Behind a spectrophotometer's screen, two hinges on one axis need a cover that tilts with the screen through 33°. Taking the axis and the screen's middle as datum, the screen's flat back lies 9 mm in front, with a 6 mm high boss at the middle that has a 2.4 mm pilot hole; the hinge bodies, 13.6 mm in diameter, reach from 42 to 60 mm either side, and their shafts run on into fixed cheeks at 65 mm. In assembly each shaft's end, a hexagon of 8 mm across flats, is slid outward along the axis through the cover's end. A fixed bar passes 15 mm behind and below the axis; the cover carries no load but wiping with 70% ethanol, and 3,000 are made a year.

A cover that is round about the tilt axis keeps the same gap at every angle. With a 9.5 mm radius it stays 5.5 mm from the fixed bar, and its 2 mm wall leaves 0.7 mm round the hinge bodies. It is 127 mm long, 1.5 mm short of the cheek at each end.

It is moulded in PC-ABS, open toward the screen, so the core draws straight out.

Each end has a notch from the open side to 5.1 mm past the axis. The hexagon's corners reach 4.6 mm from the axis, so the shaft's end can slide through. The notches' sides slope by 4°, and the mould's halves shut on each other there without a slide. Two windows, 10.5x10 mm, open over the hinges.

As it carries almost nothing, one 2.9 mm tapping screw holds it. The screw's head lies at the bottom of an 11 mm wide well, on a 2 mm thick seat that rests on the screen's boss.

The model, in CadQuery:

```python
"""Barrel."""

from math import cos, radians, sin, tan
import cadquery as cq

DRAFT = 1.2
SHUT_OFF = 4
CLEAR_M3 = 3.4
AXIS_OUT = 9
BARREL_R, BARREL_HALF, BARREL_BOSS = 9.5, 63.5, 6


def pad(w, h, z0, z1, at=(0, 0), draft=DRAFT):
    """A rectangle, lofted from z0 to z1 and narrowing by the draft."""
    less = abs(z1 - z0) * tan(radians(draft))
    return (
        cq.Workplane("XY", origin=(*at, z0))
        .rect(w, h)
        .workplane(offset=z1 - z0)
        .rect(w - 2 * less, h - 2 * less)
        .loft(ruled=True)
    )


def pin(d, z0, z1, draft):
    """A round boss or hole going down from z0 to z1, d across at z0."""
    length = z0 - z1
    cone = cq.Solid.makeCone(
        d / 2,
        d / 2 - length * tan(radians(draft)),
        length,
        pnt=cq.Vector(0, 0, z0),
        dir=cq.Vector(0, 0, -1),
    )
    return cq.Workplane(obj=cone)


def barrel_form(inset):
    r, half, lean = BARREL_R - inset, BARREL_HALF - inset, radians(DRAFT)
    x, z, foot = r * cos(lean), r * sin(lean), (r + AXIS_OUT * sin(lean)) / cos(lean)
    return (
        cq.Workplane("YZ")
        .moveTo(x, z)
        .threePointArc((0, r), (-x, z))
        .lineTo(-foot, -AXIS_OUT)
        .lineTo(foot, -AXIS_OUT)
        .close()
        .extrude(half, both=True)
        .intersect(pad(2 * half, 4 * r, -AXIS_OUT, BARREL_R))
    )


def make_barrel():
    seat = BARREL_BOSS - AXIS_OUT
    well = pin(14.5, BARREL_R, seat, 2).intersect(barrel_form(1))
    screw_hole = cq.Workplane("XY", origin=(0, 0, seat)).circle(CLEAR_M3 / 2).extrude(2)
    barrel = (
        barrel_form(0)
        .cut(barrel_form(2))
        .union(well)
        .cut(pin(11, BARREL_R, seat + 2, 2))
        .cut(screw_hole)
    )
    for side in (-1, 1):
        barrel = barrel.cut(pad(10.5, 10, BARREL_R, 3, (side * 54.5, 1.2)))
    # The ways in for the hinge shafts, at both ends.
    for side in (-1, 1):
        barrel = barrel.cut(
            pad(8, 12, -AXIS_OUT, 5.1, (side * (BARREL_HALF - 0.2), 0), draft=SHUT_OFF)
        )
    return barrel


result = make_barrel()
```
